In a camera's shutter this plate carries the moving levers in front and the two blades behind, and holds the front lens cell.

Positions x, y are from the lens axis; heights are from the plate behind the blades.
- Housing bore 54.7 mm; four M2 countersunk screws at radius 24.6, on the diagonals.
- Blades: need a 0.32 mm gap; they turn at (±5, -19) in 1.7 mm holes. The plate behind them is 0.5 mm thick and has 1.8 mm holes at the same places.
- Levers: bushes of 2.5 mm bore at (5, -19) and (22, -1). A pawl shares the first, up to height 5.4, and takes blows of about 55 N.
- A 1.5 mm lever pin passes through, 5.37 mm from (5, -19). It swings 42.6 degrees, from (0, -20.95) to (0, -17.05), and needs end stops.
- Springs anchor at (21.2, -13.9), (20.3, -10.2), (16, 14.5) and (-22.6, 8.2). A turning ring reaches over the first, with its underside at height 4.6. The cover is 0.8 mm thick and has a 1.6 mm hole over the last.
- Lens cell: M25 x 0.5, from height 3.0 up to the cover at 5.8.
- Clear light: 21 mm.

20,000 a year.

The plate needs eight pegs and posts in exact places. Pressing them in one by one would mean eight more pins and press fits, so it is a zinc die casting with all of them cast on, painted black. Only the lens thread is bored and tapped afterwards.

The disc is 54.6 mm across and 1 mm thick. Four feet, 0.32 mm high, set the blades' gap, and the screws pass through them. Two 1.6 mm pegs behind carry the blades and end in the plate below.

The lever posts are 2.4 mm thick. A blow of 55 N at the pawl's height, 3.7 mm up, gives 204 N mm, or 150 MPa at the foot. Zinc yields near 210 MPa, so the post is thick enough but not generous.

A curved slot 1.7 mm wide lets the lever's pin through, and its ends stop the lever 2 degrees beyond the needed swing. The tube for the cell has 1.75 mm of wall outside the thread. The light hole is 22 mm.

The model, in CadQuery:

```python
"""Bearing plate. x and y are from the lens axis, and z runs forward; height 0, the front of the plate behind the blades, is at z = 4.58."""

from math import atan2, cos, degrees, dist, radians, sin
import cadquery as cq

SHEET = 0.8
CASE_H = 10.4
APERTURE = 21
CASE_FLOOR = 2.6
PLATE_Z = 4.9
PLATE_R = 27.3
PLATE_T = 1
LEAF_N, BLADE_T, BLADE_GAP, THIN_PLATE = 8, 0.1, 0.02, 0.5
STOP_PLATE_Z = CASE_FLOOR + LEAF_N * (BLADE_T + BLADE_GAP) + BLADE_GAP
BLADE_PLATE_Z = STOP_PLATE_Z + THIN_PLATE
HOOK_D = 1.5
PIVOT_POST = 2.4
STEEL_PIN = 1.5
FOOT_R = 24.6
FOOT_D = 4.4
FOOT_ANGLES = (45, 135, 225, 315)
PEG, PEG_D, THROW = (5, 19), 1.6, 1.95
BLADE_SWING = 2 * degrees(atan2(THROW, PEG[0]))
RING_Z = 9.2
RING_T = 0.8
TAIL_L = 3.2
TAIL_ANGLE = 40
SEAR_HUB = (22, -1)
CELL_D = 25
CELL_PITCH = 0.5
TUBE_FLOOR = 6.3
TAP_RUNOUT = 0.8


def polar(r, angle, about=(0, 0)):
    return about[0] + r * cos(radians(angle)), about[1] + r * sin(radians(angle))


FEET_AT = [polar(FOOT_R, angle) for angle in FOOT_ANGLES]
PEGS = [(side * PEG[0], -PEG[1]) for side in (-1, 1)]
BLADE_HUB = PEGS[1]
BLADE_PIN = (0, -PEG[1] - THROW)
BLADE_HOOKS, PAWL_HOOKS = (polar(4.5, -30, BLADE_HUB), (21.2, -13.9)), (polar(TAIL_L, TAIL_ANGLE, BLADE_HUB), (20.3, -10.2))
SEAR_HOOKS = ((17.3, -1), (16, 14.5))
RING_HOOKS = (polar(23.5, 252), polar(24, 160))


def pin_slot(about, r, start, end, z, depth, play=0.1, d=PEG_D):
    """The arc in which a peg swings from start to end, as a solid; both ends stop it."""
    short = degrees(play / r)
    start, end = start + short, end - short
    middle, half = (start + end) / 2, d / 2 + play
    return (
        cq.Workplane("XY", origin=(0, 0, z))
        .moveTo(*polar(r + half, start, about))
        .threePointArc(polar(r + half, middle, about), polar(r + half, end, about))
        .threePointArc(polar(half, end + 90, polar(r, end, about)), polar(r - half, end, about))
        .threePointArc(polar(r - half, middle, about), polar(r - half, start, about))
        .threePointArc(polar(half, start - 90, polar(r, start, about)), polar(r + half, start, about))
        .close()
        .extrude(depth)
    )


def turned(*corners):
    """A solid of revolution from (diameter, z) corners."""
    return cq.Workplane("XZ").polyline([(d / 2, z) for d, z in corners]).close().revolve()


def pin(at, d, z0, z1):
    """A cast pin, with draft if it is long."""
    return (
        cq.Workplane("XY", origin=(0, 0, z0))
        .moveTo(*at)
        .circle(d / 2)
        .extrude(z1 - z0, taper=1 if abs(z1 - z0) > 3 else 0)
    )


top, neck, tapped = PLATE_Z + PLATE_T, CELL_D + 3.5, TUBE_FLOOR + TAP_RUNOUT
bore = [(CELL_D, CASE_H), (CELL_D, tapped), (CELL_D - CELL_PITCH, tapped), (CELL_D - CELL_PITCH, TUBE_FLOOR)]

part = turned((APERTURE + 1, PLATE_Z), (2 * PLATE_R, PLATE_Z), (2 * PLATE_R, top), (neck + 0.2, top), (neck, CASE_H), *bore, (APERTURE + 1, top))
part = part.union(pin(BLADE_HUB, PIVOT_POST, top, RING_Z + RING_T))
part = part.union(pin(SEAR_HUB, PIVOT_POST, top, CASE_H - 0.1))
for at, end in ((BLADE_HOOKS[1], RING_Z - 0.1), (PAWL_HOOKS[1], CASE_H - 0.1), (SEAR_HOOKS[1], CASE_H - 0.1)):  # ring and cover keep the springs' loops on
    part = part.union(pin(at, HOOK_D, top, end))
part = part.union(pin(RING_HOOKS[1], HOOK_D + 0.1, top, CASE_H + SHEET))  # also keeps the cover from turning
for at in PEGS:
    part = part.union(pin(at, PEG_D, PLATE_Z, BLADE_PLATE_Z + 0.1))
for at in FEET_AT:
    part = part.union(pin(at, FOOT_D, PLATE_Z, BLADE_PLATE_Z + THIN_PLATE))
part = (
    part.copyWorkplane(cq.Workplane("XY", origin=(0, 0, top)))
    .pushPoints(FEET_AT)
    .cskHole(2.2, 4.5, 90, depth=3)
)
# its ends stop the blade lever
part = part.cut(pin_slot(BLADE_HUB, dist(BLADE_HUB, BLADE_PIN), 178 - BLADE_SWING / 2, 180 + BLADE_SWING / 2, PLATE_Z, PLATE_T, d=STEEL_PIN))

result = part
```
